Inside the elbow hub of a robot arm a wire harness turns into the hollow beam. It needs a guide there, carried by the hub's cover, so that it can't rub on the casting.

Datum: the centre of the cover's inner face; y points along the arm to the shoulder, z into the hub.

- The cover is 2 mm sheet with two 4.5 mm holes at x = ±20, y = 39. Screws can be reached only from outside.
- The harness is 17 mm thick and runs along y, at x = 0 and z = 45.5. Guide it near y = 48.
- It is already laid when the cover goes on. The guide must slide over it and let it twist.
- Edges near the wires take a rubber strip 3 mm thick.
- Everything passes through the hub's 114 mm opening.
- The load is a few newtons. 400 a year.

The harness is in place before the cover, so a closed ring won't do. I use an open fork on an angle bracket, cut by laser from 2 mm DC01 steel, bent once and zinc plated.

The fork's slot is 30 mm wide. With the 3 mm strip on both sides 24 mm stays free, which leaves 3.5 mm each side of the harness for twisting. The prongs are 7 mm wide and reach 12 mm past the harness's centre, so it lies wholly between them.

The tongue's outer face stands at y = 49, and the foot turns back toward the hub's centre, under the cover's two holes. The foot's widest corner lies about 51 mm from the centre and the tongue's 54 mm, inside the opening's 57 mm radius.

Nobody can hold a nut inside the closed hub. The foot therefore has two 5.4 mm holes for M4 clinch nuts.

The model, in CadQuery:

```python
"""Elbow harness bracket."""

import math
import cadquery as cq

GASKET_SET = 1
CLINCH_HOLE = 5.4
SHEET = 2               # flat covers and brackets
HUB_OUT = -257

TIE_EYE = (9, 2.5)
BUNDLE = {"J1": 18, "J2": 16, "J4": 12, "J5": 8}            # as the ties close: a little under the packed leads, which measure 18.5, 16.7, 12.5 and 8.5
R40_OUT_H, R40_OUT_WEB = 54, 14     # output, and the web of the casting that it drives
BRACKET_SLOT, BRACKET_HALF, BEND_R = 30, 22, 2
BRACKET_PRONG = 12
ELBOW_BRACKET = ([(-20, 39), (20, 39)], 49)                         # screws, y of the tongue's outer face

J2_SEAT = -122                      # y, in the turret
J2_OUT = J2_SEAT - R40_OUT_H        # y, in the upper arm
ARM_POST = 12
HARNESS_Y = J2_OUT - R40_OUT_WEB - ARM_POST - TIE_EYE[1] - BUNDLE["J2"] / 2     # the harness runs up the beam here
GROMMET_H = HARNESS_Y - HUB_OUT + GASKET_SET


def bracket_foot(bracket):
    screws, knee = bracket
    half, wide, start, end = BRACKET_HALF, BRACKET_HALF + 5, knee - SHEET - BEND_R, min(v for _, v in screws) - 7
    return (
        cq.Workplane("XY")
        .polyline([(-half, start), (-wide, start - 2), (-wide, end), (wide, end), (wide, start - 2), (half, start)])
        .close()
        .extrude(SHEET)
        .edges("|Z and <Y")
        .fillet(4)
    )


def bracket_bend(knee):
    """The quarter bend between the foot and the tongue."""
    start = knee - SHEET - BEND_R
    outer = BEND_R + SHEET
    c = math.sqrt(0.5)
    return (
        cq.Workplane("YZ")
        .moveTo(start, 0)
        .threePointArc((start + outer * c, outer - outer * c), (knee, outer))
        .lineTo(start + BEND_R, outer)
        .threePointArc((start + BEND_R * c, outer - BEND_R * c), (start, SHEET))
        .close()
        .extrude(BRACKET_HALF, both=True)
    )


def bracket_tongue(knee):
    """An open fork: it slides over the laid harness as the cover closes, and only guides it."""
    bottom, top = BEND_R + SHEET, GROMMET_H + BRACKET_PRONG
    plane = cq.Workplane("XZ", origin=(0, knee, 0))
    fork_slot = (
        plane.center(0, 1.5 * GROMMET_H)
        .slot2D(GROMMET_H + BRACKET_SLOT, BRACKET_SLOT, 90)
        .extrude(SHEET)
    )
    return (
        plane.center(0, (bottom + top) / 2)
        .rect(2 * BRACKET_HALF, top - bottom)
        .extrude(SHEET)
        .cut(fork_slot)
        .edges("|Y and >Z")
        .fillet(3)
    )


screws, knee = ELBOW_BRACKET

bracket = bracket_foot(ELBOW_BRACKET).union(bracket_bend(knee)).union(bracket_tongue(knee))

result = (
    bracket.copyWorkplane(cq.Workplane("XY", origin=(0, 0, SHEET)))
    .pushPoints(screws)
    .hole(CLINCH_HOLE, SHEET)
)
```
